A cover for the open end of a robot arm's shoulder housing, over a drive board. People work beside the arm and may be touched by it, so this end must be smooth and blunt. 30 a year.

- The housing ends in a flat machined ring, 112 mm outside and 92 mm inside. Datum is the ring's face and centre.
- Four M3 threads, 5 mm deep, on a 103 mm circle at 45° to the main axes.
- Leads from the board rise up to 16 mm above the face, within 30 mm of the centre.
- Dust and cleaning cloths must not reach the board. The cover comes off for service.
- Room above the face: 35 mm.

Thirty caps a year don't pay for a mould, and a hollow dome with pockets would waste much stock on a mill. Printed PA12 powder gives the shape directly, tough enough for knocks, and is dyed black.

The dome is 26 mm high with a 2.5 mm wall and an 18 mm radius round its crown. Inside, 23.5 mm are free for the leads. At the foot the wall thickens to a flange 4 mm high. A spigot, 91.5 mm across and 2 mm deep, centres it in the housing.

A groove 2.7 mm wide and 1.6 mm deep holds an O-ring of 2 mm cord. It lies inside the screw circle, so the screw holes need no seal. Four M3 × 8 screws sit on the flange and reach 4 mm into the housing. Their pockets run out through the side of the dome, with a printed wall behind them that keeps the inside closed.

The side of the dome must be smooth and blunt too. Cap heads, 3 mm high, would stand 0.8 mm out of its slope, so the screws are button heads, ISO 7380 M3 × 8. Their rims end level with the slope, to within the 0.2 mm play of their holes. Above the screw seats the pockets would leave sharp edges of about 90° in the dome, so these are rounded to 1 mm. The seats' front edges are blunter, at 111°, and such a round would cut into the seats under the heads. They are broken by 0.3 mm with a file after printing.

The model, in CadQuery:

```python
"""Shoulder cap."""

import cadquery as cq

POCKET_OPEN = 20
RIM_W = 10
CAP_WALL = 2.5

RIM_R = 56  # radius of the slanted cap face
HEIGHT, CROWN, EDGE = 26, 46, 18  # height, radius of the crown, edge radius
CLEAR = {3: 3.4, 4: 4.5, 5: 5.5, 6: 6.6, 8: 9, 10: 11}
COUNTERBORE = {3: 6.5, 4: 8, 5: 9.5, 6: 11, 8: 14.5}

CAP_FLANGE = 4
O_GROOVE = (2.7, 1.6)
POCKET_EDGE = 1  # round where a screw's pocket runs out through the dome

cap_seal_r = RIM_R - RIM_W + 1.5
spigot = RIM_R - RIM_W - 0.25


def cap_holes(z, outward=0):
    return cq.Workplane("XY", origin=(0, 0, z)).polarArray(RIM_R - 4.5 + outward, 45, 360, 4)


def cap_dome(wall=0):
    corner = (CROWN - wall, HEIGHT - wall)
    profile = (
        cq.Sketch()
        .polygon([(0, 0), (RIM_R - wall, 0), corner, (0, HEIGHT - wall), (0, 0)])
        .vertices(cq.selectors.NearestToPointSelector((*corner, 0)))
        .fillet(EDGE - wall)
    )
    return cq.Workplane("XZ").placeSketch(profile).revolve(360, (0, 0, 0), (0, 1, 0))


hollow = (
    cap_dome(CAP_WALL)
    .cut(cq.Workplane("XY").circle(RIM_R).extrude(CAP_FLANGE))
    .cut(cap_holes(0).circle((COUNTERBORE[3] + 3.5) / 2).extrude(HEIGHT))
)

# Round pockets that run out through the rim, so that they leave no feather edge on it
# for button heads: cap heads would stand out of the slope
pockets = (
    cap_holes(CAP_FLANGE, POCKET_OPEN / 2)
    .slot2D(POCKET_OPEN + COUNTERBORE[3], COUNTERBORE[3])
    .extrude(HEIGHT)
)

# So far only the pockets' edges in the dome are neither straight nor circular; the seats' front edges are broken by hand
cap = (
    cap_dome()
    .cut(pockets)
    .edges("(not %LINE) and (not %CIRCLE)")
    .fillet(POCKET_EDGE)
)

cap = (
    cap
    .union(cq.Workplane("XY").circle(spigot).extrude(-2).faces("<Z").edges().chamfer(0.5))
    .cut(hollow)
    .cut(cq.Workplane("XY", origin=(0, 0, -3)).circle(spigot - 1.75).extrude(CAP_FLANGE + 3))
    .cut(
        cq.Workplane("XY")
        .circle(cap_seal_r + O_GROOVE[0] / 2)
        .circle(cap_seal_r - O_GROOVE[0] / 2)
        .extrude(O_GROOVE[1])
    )
    .cut(cap_holes(-1).circle(CLEAR[3] / 2).extrude(CAP_FLANGE + 2))
)

result = cap
```
